Each of a toy drone's four motors, a can 7 mm across with a 0.5 mm rounded shoulder, stands in a round pod and must be kept there against 0.21 N of propeller thrust and the shocks of 1 m drops. On the motor's axis, with heights from the floor, the can ends at 18.9 mm and the propeller's hub starts at 20; the pod is 8.9 mm across, ends at 14.1 and has three barbs at 60°, 180° and 300°, 1.8 mm wide, standing out 0.4 with undersides at 11.1, between struts at 0°, 120° and 240° of up to 2.8 mm width. The yearly need is 800,000, fitted by hand without tools, from a mould without slides.

At this number a snap fit beats screws, and polypropylene takes the bending. Three legs reach down between the struts, each with a loop that drops over a barb. The bar under the barb has 0.2 mm of play.

A leg 0.8 mm thick must spread 0.40 mm over about 3.25 mm, for the barb's face is flat and its corners meet the curved bar first. The leg is curved too, so at its root the inner edges lie 0.66 mm from the axis it bends about. With a rigid hoop the strain there is 3 × 0.66 × 0.40 / 3.25² = 7.5 %. Polypropylene may come near its yield in a single snap, so it stands this, but with little to spare: the grade must yield at 9 % or more.

The bore narrows by 3° a side to 6.8 mm at the top, so it wedges on the can's shoulder and steadies it. The roof is 0.7 mm thick and leaves 0.4 mm under the propeller's hub. A 4.6 mm hole clears the shaft.

Three 1.8 mm slots open the wall above a closed hoop. The mould reaches the legs' loops through straight openings, so it needs no slide.

The model, in OpenSCAD:

```openscad
// Motor cap.

$fn = 96;
eps = 0.01;

SHUT_OFF = 3;  // degrees, on the edges along which a mould's halves shut
SHUT_SLOPE = tan(SHUT_OFF);
PLAY = 0.1;  // a side, between mouldings
ROOT_R = 0.3;
STRUT_ANGLES = [120, 240];
POD_R = 4.45;
POD_FLOOR = 2.9;
POD_TOP = 14.1;
BARB_W = 1.8;
BARB_Z = 11.1;
LEG_ANGLES = [60, 180, 300];
CAP_R = 4.35;
CAP_WALL = 0.7;
CAP_SLOT = 1.8;
CAP_HOOP = 1.2;
LEG_W = 4.4;
LEG_LOW = 9.8;
LEG_TOP = 15.6;
CAP_BORE = 6.8;
CAP_HOLE = 4.6;
BARB_PLAY = 0.2;
LEG_T = 0.8;
MOTOR_L = 16;
MOTOR_TOP = POD_FLOOR + MOTOR_L;

function xy(p) = [p.x, p.y];
function unit(v) = v / norm(v);

// The arc of radius r that rounds corner p, between its neighbours a and b.
function arc(a, p, b, r) =
    let (
        u = unit(a - p),
        v = unit(b - p),
        half = acos(u * v) / 2,
        centre = p + unit(u + v) * r / sin(half),
        start = p + u * r / tan(half) - centre,
        from = atan2(start.y, start.x),
        sweep = sign(cross(v, u)) * (180 - 2 * half),
        n = ceil($fn * abs(sweep) / 360)
    )
    [for (i = [0:n]) centre + r * [cos(from + sweep * i / n), sin(from + sweep * i / n)]];

// A polygon; a third number rounds that corner.
module outline(points) {
    n = len(points);
    polygon([
        for (i = [0:n - 1])
            let (p = points[i])
            each is_undef(p[2])
                ? [xy(p)]
                : arc(xy(points[(i + n - 1) % n]), xy(p), xy(points[(i + 1) % n]), p[2])
    ]);
}

// The corners of a symmetric outline from those of its right half.
function whole(half) = concat(
    half,
    [for (i = [len(half) - 1:-1:0]) [-half[i].x, half[i].y, half[i][2]]]
);

// A side profile (y, z), drawn from x0 to x1.
module across(points, x0, x1) {
    translate([x0, 0, 0])
        rotate([90, 0, 90])
            linear_extrude(x1 - x0)
                outline(points);
}

// A profile (radius, z), revolved about z.
module turned(points) {
    rotate_extrude()
        outline(points);
}

// A leg toward +x, seen from outside: the loop that takes the barb.
module leg_outline() {
    top = LEG_TOP + 1;
    bar = BARB_Z - BARB_PLAY;
    half = BARB_W / 2 + PLAY;
    spread = (top - LEG_LOW) / 2 * SHUT_SLOPE;
    difference() {
        across(whole([[LEG_W / 2 + spread, LEG_LOW, 0.6], [LEG_W / 2 - spread, top]]), 0, 7);
        across(whole([[half, bar], [half + (top + eps - bar) * SHUT_SLOPE, top + eps]]), -eps, 7 + eps);
    }
}

// The radius of the cap's bore, which closes on the motor's shoulder.
function cap_bore(z) = CAP_BORE / 2 + (MOTOR_TOP - z) * SHUT_SLOPE;

mouth = cap_bore(POD_TOP + 0.4);
top = MOTOR_TOP + CAP_WALL;
leg = POD_R + 0.08;

module legs() {
    intersection() {
        turned([
            [leg + 0.25, LEG_LOW],
            [leg + LEG_T + 0.1, LEG_LOW],
            [leg + LEG_T, LEG_TOP - 0.7],
            [CAP_R - 0.2, LEG_TOP + 0.3],
            [CAP_R - 0.2, POD_TOP + 0.05],
            [leg - 0.02, POD_TOP + 0.05],
            [leg + 0.02, LEG_LOW + 0.5]
        ]);
        leg_outline();
    }
}

module cap() {
    difference() {
        turned([
            [mouth + 0.2, POD_TOP + 0.05],
            [CAP_R, POD_TOP + 0.05],
            [CAP_R - 0.06, top, 0.3],
            [CAP_HOLE / 2, top],
            [CAP_HOLE / 2, MOTOR_TOP],
            [CAP_BORE / 2, MOTOR_TOP, ROOT_R],
            [mouth, POD_TOP + 0.4]
        ]);
        for (angle = concat([0], STRUT_ANGLES))
            rotate([0, 0, angle])
                across(whole([[CAP_SLOT / 2, POD_TOP + CAP_HOOP], [CAP_SLOT / 2 + 0.1, top + 1]]), 3, 6);
    }
    for (angle = LEG_ANGLES)
        rotate([0, 0, angle])
            legs();
}

cap();
```
